A suction fan holds a robot on a window, and this is its bladed wheel. It must build at least 7 kPa at 25,000 rpm, turning counter-clockwise seen from the motor. It must also draw cooling air through three 2.5 mm holes in the chamber's roof, 13 mm from the axis.

Measure z from the shaft collar's face, towards the inlet. The shaft is 4 mm with a flat 1.5 mm from its axis; the collar is 6 mm. A washer clamps the wheel at z = 6.0. The chamber's roof is at z = -2.5 and its floor at z = 8.5, and its wall comes no nearer than 42 mm to the axis.

A separate ring, 1.5 mm thick with a 26 mm eye, will close the blades. It is set on at z = 6.0, where its grooves take their last 0.4 mm; an ultrasonic weld then sinks it by 0.3 mm, to z = 5.7.

The air is damp. Plan for 50,000 a year.

Pressure sets the diameter. At 80 mm the tip runs at 105 m/s, and with a coefficient of 0.6 that gives 1.2 x 105² x 0.6 = 7.9 kPa. A 70 mm wheel would reach only 6 kPa.

At that speed a thin rim sees about 1,360 x 105² = 15 MPa. Injection-moulded PA6-GF30 bears it and stays stiff.

Nine backward-curved blades stand on a 1.5 mm disc. They start 14.4 mm from the axis, outside the eye, and are 1.3 mm thick at the foot, with draft and a 0.75 mm radius there. They end at z = 6.4, so that the ring's grooves can take them.

On the back, six vanes 1.5 mm high run from 12 to 28 mm radius. They pump the cooling air outward from the holes and clear the roof by 1 mm.

The hub is 6.0 mm long, from collar to washer. Its bore has a flat that carries the torque, and the mould's gate sits on a low ring round the collar.

CAD program (CadQuery, mm):

```python
"""Impeller. Keyed by the shaft's flat, and clamped between its collar and a lock nut. The vanes on its back pump the motor's cooling air.

Here z = 0 is the disc's face on the inlet side, and z points to the motor: the brief's z is 1.5 less this z.
"""

import math
import cadquery as cq

RIB = 1.3
DRAFT = 1
THIN_COVE = 0.75
IMPELLER_D = 80
EYE_D = 26
BLADES = 9
BLADE_T = 1.3
BLADE_H = 4.5
BLADE_SINK = 0.4
DISC_T = 1.5
VANES = 6
VANE_R = (12, 28)
VANE_H = 1.5
SHAFT_FLAT = 1.5
SHAFT_COLLAR_D = 6
FAN_SHAFT_D = 4


def polar(r, angle):
    return r * math.cos(math.radians(angle)), r * math.sin(math.radians(angle))


def narrowing(height, lean=DRAFT):
    """How far a drafted side leans in over the height."""
    return height * math.tan(math.radians(lean))


def spun(*profile):
    """Revolves a profile of (r, z) points about Z."""
    return cq.Workplane("XZ").polyline(profile).close().revolve(360, (0, 0, 0), (0, 1, 0))


def blade():
    """Backward-curved blade for a counter-clockwise wheel."""
    start = cq.Vector(*polar(EYE_D / 2 + 2, 0))
    middle = cq.Vector(*polar((EYE_D + IMPELLER_D) / 4, -42))
    end = cq.Vector(*polar(IMPELLER_D / 2 - 1.6, -70))
    spine = cq.Edge.makeThreePointArc(start, middle, end)
    centre, r = spine.arcCenter(), spine.radius()
    sweep = math.degrees(spine.Length() / r)
    outward = end - centre

    h = BLADE_H + BLADE_SINK
    root = BLADE_T / 2
    tip = root - narrowing(h)

    # The curved length, then a half-round end at each end of the spine
    body = (
        cq.Workplane("XZ")
        .polyline([(r - root, 0), (r + root, 0), (r + tip, -h), (r - tip, -h)])
        .close()
        .revolve(sweep, (0, 0, 0), (0, 1, 0))
    )
    half = [(r, 0), (r + root, 0), (r + tip, -h), (r, -h)]
    outer_end = cq.Workplane("XZ").polyline(half).close().revolve(180, (r, 0, 0), (r, -1, 0))
    inner_end = (
        cq.Workplane("XZ")
        .polyline(half)
        .close()
        .revolve(180, (r, 0, 0), (r, 1, 0))
        .rotate((0, 0, 0), (0, 0, 1), sweep)
    )

    return (
        body.union(outer_end)
        .union(inner_end)
        .rotate((0, 0, 0), (0, 0, 1), math.degrees(math.atan2(outward.y, outward.x)))
        .translate((centre.x, centre.y, 0))
    )


# Disc and hub
hub_r = (FAN_SHAFT_D + 5) / 2
impeller = spun(
    (0, -BLADE_H),
    (hub_r - narrowing(BLADE_H, 4), -BLADE_H),
    (hub_r, 0),
    (IMPELLER_D / 2, 0),
    (IMPELLER_D / 2, DISC_T),
    (0, DISC_T),
)

# Blades, with coves at their roots and the hub's
one_blade = blade()
for k in range(BLADES):
    impeller = impeller.union(one_blade.rotate((0, 0, 0), (0, 0, 1), 360 * k / BLADES))
inside = IMPELLER_D / 2 - 0.5
impeller = impeller.edges(
    cq.selectors.BoxSelector((-inside, -inside, -0.1), (inside, inside, 0.1), boundingbox=True)
).fillet(THIN_COVE)

# Vanes
vanes = (
    cq.Workplane("XY", origin=(0, 0, DISC_T))
    .polarArray(sum(VANE_R) / 2, 0, 360, VANES)
    .rect(VANE_R[1] - VANE_R[0], RIB)
    .extrude(VANE_H, taper=DRAFT)
)
impeller = impeller.union(vanes)

# Ring around the shaft's collar
ring_r, collar_r = (SHAFT_COLLAR_D + 5) / 2, (SHAFT_COLLAR_D + 0.4) / 2
impeller = impeller.union(
    spun(
        (collar_r, DISC_T),
        (ring_r, DISC_T),
        (ring_r - narrowing(VANE_H), DISC_T + VANE_H),
        (collar_r + narrowing(VANE_H), DISC_T + VANE_H),
    )
)

# Flatted bore, with a lead-in
bore_r = (FAN_SHAFT_D + 0.02) / 2
flat_x = -SHAFT_FLAT - 0.02 / 2
flat_y = math.sqrt(bore_r**2 - flat_x**2)
flatted = (
    cq.Workplane("XY", origin=(0, 0, -BLADE_H))
    .moveTo(flat_x, -flat_y)
    .threePointArc((bore_r, 0), (flat_x, flat_y))
    .close()
    .extrude(BLADE_H + DISC_T)
)
lead_in = spun(
    (0, DISC_T),
    (bore_r + 0.3, DISC_T),
    (bore_r, DISC_T - 0.3),
    (bore_r, DISC_T - 0.4),
    (0, DISC_T - 0.4),
)

result = impeller.cut(flatted).cut(lead_in)
```
